This part holds a 1.7 kg battery pack under a robot's chassis plate and must let it be changed from below. The pack measures 100 mm along the robot, 230 mm across and 44 mm high. From the plate's underside at the pack's centre, the pack's top lies 3 mm down, against a foam pad, and the lower cover's inner face is 50.5 mm down. The plate has M4 threads 22 mm ahead of and behind the centre, 128 mm to either side. Leads leave the pack's top and its rear face, 66 mm from the middle. Emergency stops reach 3 m/s², and 4,000 robots are built a year.

The pack is light, 17 N, and a stop adds only about 5 N. A strap-like tray in 1.5 mm 5052-H32 is enough, and this alloy bends well. It is laser cut in one piece and bent on a brake, with no welding.

A floor strip 70 mm wide runs across the robot, rises at both sides of the pack and turns out into 18 mm flanges with the four screw holes. As a beam over 230 mm it sees 17 × 230 / 8 over 70 × 1.5² / 6, about 19 MPa, from the weight alone; the squeezed foam adds to it. Its underside is 48.5 mm below the plate, 2 mm clear of the cover.

Two short lips, also 70 mm wide, stop the pack sliding forward or back. They leave the rear face open where the leads come out. There is 0.4 mm of play on every side, and the foam pad presses the pack down so that it does not rattle. The inner corners of the blank have 5 mm radii.

The part in CadQuery (millimetres):

```python
"""Battery cradle, drawn in its place in the robot, with z up from the ground.

The plate's underside at the pack's centre is at (-76, 0, 61).
"""

import cadquery as cq

SIDES = (1, -1)  # left, right; x points forward
DECK_Z = 61
BATTERY_X = -76
BATTERY_L = 100
BATTERY_W = 230
BATTERY_Z = 14
CRADLE_T, CRADLE_W, CRADLE_FLANGE, CRADLE_LIP, CRADLE_PLAY = 1.5, 70, 18, 16, 0.4
CRADLE_SCREWS = [(BATTERY_X + a * 22, b * 128) for a in SIDES for b in SIDES]

t, side, end = CRADLE_T, BATTERY_W / 2 + CRADLE_PLAY, BATTERY_L / 2 + CRADLE_PLAY
centre = (BATTERY_X, 0, 0)
flange_end = side + 2 * t + CRADLE_FLANGE
lip_top = BATTERY_Z + t + CRADLE_LIP

# strip across the robot: floor, side walls and screw flanges
hanger = (
    cq.Workplane("YZ", origin=centre)
    .moveTo(0, BATTERY_Z - t)
    .lineTo(side - t, BATTERY_Z - t)
    .tangentArcPoint((side + t, BATTERY_Z + t), relative=False)
    .lineTo(side + t, DECK_Z - 2 * t)
    .tangentArcPoint((side + 2 * t, DECK_Z - t), relative=False)
    .lineTo(flange_end, DECK_Z - t)
    .lineTo(flange_end, DECK_Z)
    .lineTo(side + 2 * t, DECK_Z)
    .tangentArcPoint((side, DECK_Z - 2 * t), relative=False)
    .lineTo(side, BATTERY_Z + t)
    .tangentArcPoint((side - t, BATTERY_Z), relative=False)
    .lineTo(0, BATTERY_Z)
    .close()
    .extrude(CRADLE_W / 2, both=True)
    .mirror("XZ", centre, union=True)
)

# strip along the robot: floor and end lips
tray = (
    cq.Workplane("XZ", origin=centre)
    .moveTo(0, BATTERY_Z - t)
    .lineTo(end - t, BATTERY_Z - t)
    .tangentArcPoint((end + t, BATTERY_Z + t), relative=False)
    .lineTo(end + t, lip_top)
    .lineTo(end, lip_top)
    .lineTo(end, BATTERY_Z + t)
    .tangentArcPoint((end - t, BATTERY_Z), relative=False)
    .lineTo(0, BATTERY_Z)
    .close()
    .extrude(CRADLE_W / 2, both=True)
    .mirror("YZ", centre, union=True)
)

# the floor's four inner corners are the lowest upright edges
cradle = hanger.union(tray).edges("|Z").edges("<Z").fillet(5)

result = (
    cradle.copyWorkplane(cq.Workplane("XY", origin=(0, 0, DECK_Z)))
    .pushPoints(CRADLE_SCREWS)
    .hole(5.2)
)
```
